This is the sliding half of an adjustable right-hand rail under a rack UPS. It joins a track on the front post to the rear post.

With the rail closed, in mm: x forward from the rear post's front face, y inward from the opening's edge, z up from the unit's lower line.

- Track: inside faces y 0 and 5.8, z 3.0 and 78.4, with corners of 2.9 radius. Lips return to z 10.4 and 71.0. Its rear end is at x 3.7.
- Travel 380 rearward, ending on the track's finger, which is folded over after this part is slid in from behind: front face x 89.5, underside z 12.2, y 2.8–7.6. Keep at least 100 overlap.
- Post: 9.5 square holes at y −7.55, z 6.35, 22.23, 38.1, 50.8, 66.68; two or more M5 screws from behind.
- The track's air slots, 25.4 × 12.7, 12 × 3, start at x 56.5, z 20.7; pitches 37 and 20. Match them.
- Load at full reach: 60 N upward at the post.
- Dry room; 20,000 a year.

The track leaves 5.8 × 75.4 mm, so I fold both long edges of a 1.8 mm DC01 sheet into open hems. The section is 5.4 × 75 mm, with 0.2 mm play a side. Each hem returns 7.2 mm, four thicknesses, which a press brake can fold.

The hems start 493 mm ahead of the rear post's face, leaving 109 mm in the track at full reach. There the post's 60 N acts 384 mm behind the track's end. That is 23 N·m on a modulus of about 2,000 mm³ through the slots, or 12 MPa. Sideways the section is far weaker, and I accept that for its thinness.

A lug rises 3.6 mm from the lower hem, its rear face 380 mm ahead of the finger. It is a flat part of the hem, so it needs no extra fold. The hems' front ends are slanted.

The outward flange has three M5 collars, 3.8 mm deep with the sheet, tapped after bending. Stamped and zinc plated.

CAD program (CadQuery, mm):

```python
"""Right rear member, placed as in the closed rail.

Unlike the brief's, x runs rearward, with the rear post's front face at 527; y = 0 lies 1.8 outside the
opening's edge, and z = 0 lies 1.2 above the unit's lower line.
"""

import math

import cadquery as cq

U = 44.45
RACK_HOLES = [unit * U + z for unit in range(2) for z in (6.35, 22.23, 38.1)]
PANEL_H = 2 * U - 0.8
T = 1.8
BEND_R = T / 2
BEND_OUT = BEND_R + T
CORNER_R, EDGE_R = 2, 1
EDGE_BREAK = 0.25  # on the members' cut edges that a hand meets
RELIEF_W, RELIEF_Z = 3, 6.5
CLOSED = 527
RAIL_H = 79
LIFT = 1.2  # z = 0 lies this far above the unit's lower line
SLOT_L, SLOT_W = 25.4, 12.7
SLOT_X, SLOT_PITCH, SLOT_COLUMNS = 63.5, 37, 12
ROW_PITCH, SLOT_ROWS = 20, 3
FLANGE_W = 14
FLANGE_BOTTOM = U - PANEL_H / 2 - LIFT
FLANGE_ROOT = BEND_OUT + EDGE_R  # a flange keeps its full height this far along the web
COLLAR_Y = -5.75
FRONT_COLLARS = [z - LIFT for z in RACK_HOLES]  # the rack's holes in this program's z; the rear flange uses every other one
REAR_COLLARS = FRONT_COLLARS[::2]
THREAD, TAP_DRILL, COLLAR_H = 5, 4.2, 2
COLLAR_D = TAP_DRILL + T
PLAY = 0.2  # a side
RUNNER_R = T / 2
GUIDE_R = RUNNER_R + T + PLAY
HEM_AXIS = GUIDE_R + T  # from the outer face, and from the top and bottom of the rail
HEM_LEG = 4.5  # a hem returns four thicknesses
RUNNER_Y = T + PLAY
RUNNER_FRONT = 34
GUIDE_END = CLOSED - FLANGE_ROOT  # the track butts on the rear flange's root when the rail is closed
RUNNER_END = GUIDE_END - RELIEF_W
RUNNER_NOSE = (90, 8)
BOTTOM_GUIDE_NOSE = (120, 8)
LEDGE_END = 422
BOTTOM_GUIDE_FRONT = LEDGE_END + RELIEF_W
TRAVEL = 380  # to posts 907 apart, with 109 of overlap
FINGER_X = BOTTOM_GUIDE_FRONT + BOTTOM_GUIDE_NOSE[1] + HEM_LEG
FINGER_R = T
LUG_END, LUG_H = FINGER_X - TRAVEL, FINGER_R + T
DIAG = math.sqrt(0.5)  # the middle of a quarter arc of radius 1, along each axis


def slot_centres():
    """(x, z) of the web's slots; both members have them, in line when the rail is closed."""
    return [(SLOT_X + column * SLOT_PITCH, RAIL_H / 2 + (row - (SLOT_ROWS - 1) / 2) * ROW_PITCH)
            for column in range(SLOT_COLUMNS) for row in range(SLOT_ROWS)]


def rims(shape):
    """The edges of the slots or holes in a shape's faces."""
    return [edge for face in shape.faces().vals() for wire in face.innerWires() for edge in wire.Edges()]


def hem(r, front, end, nose, top=False, lug=False):
    """A hem of inside radius r on the web's bottom or top edge, with a slanted nose and perhaps the stop's lug."""
    wrap, ramp = nose

    # Half a turn, cut back along a helix at the nose
    fold = (
        cq.Workplane("YZ", origin=(front, 0, 0))
        .moveTo(-(r + T), 0)
        .threePointArc((0, -(r + T)), (r + T, 0))
        .lineTo(r, 0)
        .threePointArc((0, -r), (-r, 0))
        .close()
        .extrude(end - front)
    )
    corners = [(-4 * HEM_AXIS * math.cos(math.radians(wrap + a)), -4 * HEM_AXIS * math.sin(math.radians(wrap + a)))
               for a in (0, 140)]
    waste = (
        cq.Workplane("YZ", origin=(front, 0, 0))
        .polyline([(0, 0), *corners])
        .close()
        .twistExtrude(ramp, 180 - wrap)
    )
    fold = fold.cut(waste).faces("%CYLINDER").edges("not %LINE").chamfer(EDGE_BREAK)

    # Straight leg
    start, high = front + ramp, HEM_LEG + LUG_H
    crest = [(LUG_END, HEM_LEG), (LUG_END, high), (start + high, high)] if lug else [(start + HEM_LEG, HEM_LEG)]
    strip = (
        cq.Workplane("XZ", origin=(0, r, 0))
        .polyline([(start, 0), (end, 0), (end, HEM_LEG), *crest])
        .close()
        .extrude(-T)
        .edges("|Y and (not <Z)")
        .fillet(EDGE_R)
        .faces("|Y")
        .edges("not <Z")
        .chamfer(EDGE_BREAK)
    )
    bottom = fold.union(strip).translate((0, HEM_AXIS, HEM_AXIS))
    return bottom.mirror("XY", (0, 0, RAIL_H / 2)) if top else bottom


# Slotted web, widening behind the runners' reliefs to the flange's root
root_x = CLOSED - BEND_OUT
relief_x = RUNNER_END + RELIEF_W / 2
relief_z = RELIEF_Z - RELIEF_W / 2  # where a relief's round end begins
member = (
    cq.Workplane("XZ", origin=(0, RUNNER_Y, 0))
    .moveTo(RUNNER_FRONT, HEM_AXIS)
    .lineTo(RUNNER_END, HEM_AXIS)
    .lineTo(RUNNER_END, relief_z)
    .threePointArc((relief_x, RELIEF_Z), (GUIDE_END, relief_z))
    .lineTo(GUIDE_END, FLANGE_BOTTOM + EDGE_R)
    .threePointArc((root_x - EDGE_R * DIAG, FLANGE_BOTTOM + EDGE_R * (1 - DIAG)), (root_x, FLANGE_BOTTOM))
    .lineTo(root_x, RAIL_H)
    .threePointArc((root_x - EDGE_R * DIAG, RAIL_H - EDGE_R * (1 - DIAG)), (GUIDE_END, RAIL_H - EDGE_R))
    .lineTo(GUIDE_END, RAIL_H - relief_z)
    .threePointArc((relief_x, RAIL_H - RELIEF_Z), (RUNNER_END, RAIL_H - relief_z))
    .lineTo(RUNNER_END, RAIL_H - HEM_AXIS)
    .lineTo(RUNNER_FRONT, RAIL_H - HEM_AXIS)
    .close()
    .pushPoints(slot_centres())
    .slot2D(SLOT_L, SLOT_W)
    .extrude(-T)
)
member = member.newObject(rims(member) + member.edges("|Z and <X").vals()).chamfer(EDGE_BREAK)

# Rear flange, its collars drawn toward the front
flange_leg = FLANGE_W + RUNNER_Y + T
flange = (
    cq.Workplane("XY", origin=(CLOSED, RUNNER_Y + T, FLANGE_BOTTOM))
    .moveTo(-BEND_OUT, 0)
    .threePointArc((-BEND_OUT * (1 - DIAG), -BEND_OUT * (1 - DIAG)), (0, -BEND_OUT))
    .lineTo(0, -flange_leg)
    .lineTo(-T, -flange_leg)
    .lineTo(-T, -BEND_OUT)
    .threePointArc((-BEND_OUT + BEND_R * DIAG, -BEND_OUT + BEND_R * DIAG), (-BEND_OUT, -T))
    .close()
    .extrude(RAIL_H - FLANGE_BOTTOM)
)
member = member.union(flange)
member = member.edges("|X and <Y").fillet(CORNER_R)
member = member.edges("|Z and <Y").chamfer(EDGE_BREAK)  # runs on into the reliefs

collar_centres = [(COLLAR_Y, z) for z in REAR_COLLARS]
collars = (
    cq.Workplane("YZ", origin=(CLOSED - T, 0, 0))
    .pushPoints(collar_centres)
    .circle(COLLAR_D / 2)
    .extrude(-COLLAR_H)
)
threads = (
    cq.Workplane("YZ", origin=(CLOSED, 0, 0))
    .pushPoints(collar_centres)
    .circle(THREAD / 2)
    .extrude(-(T + COLLAR_H))
)
member = member.union(collars).cut(threads)
member = member.newObject(rims(member.faces(">X"))).chamfer(EDGE_BREAK)  # the threads' mouths

# Upper and lower runners
member = member.union(hem(RUNNER_R, RUNNER_FRONT, RUNNER_END, RUNNER_NOSE, top=True))
member = member.union(hem(RUNNER_R, RUNNER_FRONT, RUNNER_END, RUNNER_NOSE, lug=True))

result = member
```
